Each leg of a reach truck guides one side of a rolling mast. The part wanted is the track for that side's rollers.

- It joins an upright leg plate, 25 mm thick and 340 mm high. The track's middle lies 165 mm above the plate's lower edge.
- Two load rollers of 149 mm diameter, 675 mm apart, travel 1,650 mm. They need about 1 mm of play in height. Their treads lie 2 to 46 mm inward of the plate's inner face, 40.5 mm of it flat.
- The front roller presses down with 41 kN, the rear one up with 17 kN. Small preload rollers run on the opposite tracks.
- Side rollers run on an upright face, flush with the plate's inner face.
- The mast's side plate passes 49 mm inward of that face.
- Dry halls. 120 a year.

Rollers press up as well as down, so two parallel tracks are needed, and an upright face between them for the side rollers. A rolled mast channel has all three in one section. Two welded bars would have to be machined parallel over more than two metres.

The section is 200 x 70 with 25 mm walls, in S355. Its flanges stand 150 mm apart inside, which gives the 149 mm rollers their 1 mm. Let into a window in the leg plate, 200.4 mm high and 2,485.4 mm long, and set flush with the plate's outer side, it puts its inner web face level with the plate's inner face. The flanges then reach 45 mm inward, 4 mm short of the moving side plate.

A rolled section's edges are rounded. The treads' own edges are rounded 2 mm beside the web and come within 1 mm of it when a side roller touches, so an inside corner of more than 3 mm radius would lift them off the track. I order the section with 3 mm at most, in the inside corners and at the flanges' toes, and draw every edge so. Inside corners that come larger are milled down to that.

The tracks are then flat to 45 − 3 = 42 mm from the web. The treads' flat starts 4 mm from it, or 5 mm when the other leg's side roller touches, so at worst 37 mm of it bears. Contact stress is 0.418·√(41,000 × 210,000 / (37 × 74.5)) = 739 MPa, under the 800 MPa I allow on this steel.

The rollers touch 675 + 1,650 = 2,325 mm of track. The rail is sawn to 2,485 mm, so none runs on a cut end. Paint stays off the tracks.

CAD program (OpenSCAD, mm):

```openscad
// Reach rail. Both tracks are rolled in one section.
//
// Drawn standing on end: Z runs forward along the leg from the rail's rear end, X across both tracks from their middle,
// and Y inward from the leg plate's outer side.

$fn = 96;

RAIL_REAR = -600;
RAIL_END = 1885;
RAIL = [200, 70, 25];
RAIL_EDGE = 3;  // the largest radius to order: a larger inside corner lifts the rollers off the track

// A rolled rail's section, with its back on the axis and its edges rounded.
module channel(size, edge) {
    half = size[0] / 2;
    high = size[1];
    wall = size[2];
    offset(r = edge) offset(r = -2 * edge) offset(delta = edge)
        polygon([
            [-half, 0], [half, 0], [half, high], [half - wall, high],
            [half - wall, wall], [wall - half, wall], [wall - half, high], [-half, high]
        ]);
}

linear_extrude(height = RAIL_END - RAIL_REAR)
    channel(RAIL, RAIL_EDGE);
```
